This is the fixed body of a hand toggle clamp, welded all round to a stiff steel rail on a pad 60 × 30 mm. Measure x back from its front edge, z up from the rail and y from the middle.

- Pivot A, x 6, z 15: a hardened pin, 5 m6 × 20, held fast. On it turns an arm's heel, 12.95 mm wide and 6.4 mm in radius, with a bush 13.4 mm long.
- The heel's second pivot, 19 mm from A, swings from x −3.5, z 31.5 to x 22.6, z 24.2. Fork ends of 6.5 mm radius, 18.4 mm over the cheeks, turn about it.
- Pivot D, x 41, z 32: a 6.95 mm bush turns here, between links 7 mm apart with 6 mm end radius.
- Locked, the fork's lower edges rest at z 24 near x 47, from y 7.7 outward. Its nose closes at x 57.5.

Loads: 7,550 N rearward at D, 8,000 N forward and up at A. It needs room for a maker's mark. We need 5,000 a year.

Ears, slot, saddle and lug in one small block suit an investment casting. I use 16MnCr5, normalised and left soft for welding, with 1 mm cast edges.

The slot is 13.5 mm wide, giving the bush 0.1 mm of play, and its floor at z 8 clears the heel by 0.6 mm. That leaves ears 3.25 mm thick: 8,000 / (2 × 3.25 × 5) = 246 MPa in bearing. A saddle of 12 mm radius clears the fork's ends as they swing back.

The lug is 6.8 mm wide, 0.2 mm less than the gap between the links. The thrust at D acts 8 mm above the shoulders, where the lug is 18 mm long: 7,550 × 8 / 370 = 163 MPa. Its rounded back overhangs the foot by 5 mm, still inside the fork's nose.

Underside, shoulders, lug flanks and slot seats are milled. The bores are reamed in the same set-up, 4.98 mm to grip the pin and 7 mm to run on the bush. A sunk panel, 0.5 mm deep, takes the mark.

The part in CadQuery (millimetres):

```python
"""Base."""

import math
import cadquery as cq

PIVOT_A, PIVOT_D = cq.Vector(6, 15), cq.Vector(41, 32)
PIN_SEAT_D = 4.98  # reamed, a press fit for ISO 8734 5 m6
BEARING_D = 7
BASE_L, BASE_W, SHOULDER_H = 47, 20, 24
EAR_R, SADDLE_R, SADDLE_ANGLE = 6, 12, 33
SLOT_W, SLOT_FLOOR, SLOT_R = 13.5, 8, 1
RUNOUT_X, RUNOUT_R = 15, 16  # the floor of the slot curves up into the saddle
LUG_W, LUG_R, LUG_BACK_R, LUG_LEAN = 6.8, 6, 11, 10
PANEL_AT, PANEL_L, PANEL_H, PANEL_R, PANEL_DEPTH = (24, 6.5), 16.5, 8.5, 1.5, 0.5
CAST_R = 1
CAST_STOCK, FOOT_STOCK = 0.5, 1


def polar(radius, angle):
    return cq.Vector(radius * math.cos(math.radians(angle)), radius * math.sin(math.radians(angle)))


def base_casting():
    """The base as cast, with stock on its underside, its shoulders and the flanks of its lug."""
    top = SHOULDER_H + CAST_STOCK
    saddle = PIVOT_A + polar(EAR_R + SADDLE_R, SADDLE_ANGLE)
    ear_end = PIVOT_A + polar(EAR_R, SADDLE_ANGLE)
    lip = (saddle.x + math.sqrt(SADDLE_R**2 - (saddle.y - top) ** 2), top)
    base = (  # block with ears and saddle
        cq.Workplane("XZ")
        .moveTo(*lip)
        .lineTo(BASE_L, top)
        .lineTo(BASE_L, -FOOT_STOCK)
        .lineTo(0, -FOOT_STOCK)
        .lineTo(0, PIVOT_A.y)
        .threePointArc(PIVOT_A + polar(EAR_R, (180 + SADDLE_ANGLE) / 2), ear_end)
        .threePointArc(saddle + polar(SADDLE_R, -90), lip)
        .close()
        .extrude(BASE_W / 2, both=True)
        .edges("not <Z")
        .fillet(CAST_R)
    )
    slot = (  # slot for the heel
        cq.Workplane("XZ")
        .moveTo(RUNOUT_X, SLOT_FLOOR)
        .threePointArc(
            (RUNOUT_X + RUNOUT_R, SLOT_FLOOR + RUNOUT_R),
            (RUNOUT_X, SLOT_FLOOR + 2 * RUNOUT_R),
        )
        .hLineTo(-RUNOUT_X)
        .vLineTo(SLOT_FLOOR)
        .close()
        .extrude(SLOT_W / 2, both=True)
    )
    slot_box = cq.selectors.BoxSelector(
        (-1, -SLOT_W / 2 - 0.1, SLOT_FLOOR - 0.1),
        (RUNOUT_X + RUNOUT_R, SLOT_W / 2 + 0.1, top),
    )
    base = base.cut(slot).edges(slot_box).fillet(SLOT_R)

    crown_start = PIVOT_D + polar(LUG_R, 180 - LUG_LEAN)
    crown_end = PIVOT_D + polar(LUG_R, 90)
    front_end = crown_start + polar(LUG_BACK_R, -90 - LUG_LEAN)
    lug = (  # carries pivot D
        cq.Workplane("XZ")
        .moveTo(crown_end.x, crown_end.y)
        .threePointArc(
            (crown_end.x + LUG_BACK_R, crown_end.y - LUG_BACK_R),
            (crown_end.x, crown_end.y - 2 * LUG_BACK_R),
        )
        .lineTo(front_end.x, front_end.y)
        .lineTo(crown_start.x, crown_start.y)
        .threePointArc(PIVOT_D + polar(LUG_R, 90 + (90 - LUG_LEAN) / 2), crown_end)
        .close()
        .extrude(LUG_W / 2 + CAST_STOCK, both=True)
        .faces("|Y")
        .edges()
        .fillet(CAST_R)
    )
    root_box = cq.selectors.BoxSelector((0, -LUG_W, SHOULDER_H), (BASE_L, LUG_W, top + CAST_STOCK))
    base = base.union(lug).edges("|X").edges(root_box).fillet(CAST_STOCK)  # root of the lug

    panel = (  # marking panel
        cq.Workplane("ZX", origin=(PANEL_AT[0], -BASE_W / 2, PANEL_AT[1]))
        .placeSketch(cq.Sketch().rect(PANEL_H, PANEL_L).vertices().fillet(PANEL_R))
        .extrude(PANEL_DEPTH, taper=45)
    )
    return base.cut(panel)


# plain underside, to be welded to the jig
foot = cq.Workplane("XY").rect(4 * BASE_L, 2 * BASE_W).extrude(-2 * FOOT_STOCK)
shoulders = (  # shoulders and lug flanks
    cq.Workplane("XY", origin=(BASE_L, 0, SHOULDER_H))
    .pushPoints([(0, -(LUG_W + BASE_W) / 2), (0, (LUG_W + BASE_W) / 2)])
    .rect(2 * BASE_L, BASE_W)
    .extrude(SHOULDER_H)
)
base = base_casting().cut(foot).cut(shoulders)
for pivot, d in ((PIVOT_A, PIN_SEAT_D), (PIVOT_D, BEARING_D)):
    base = base.cut(
        cq.Workplane("XZ").center(pivot.x, pivot.y).circle(d / 2).extrude(BASE_W, both=True)
    )

result = base
```
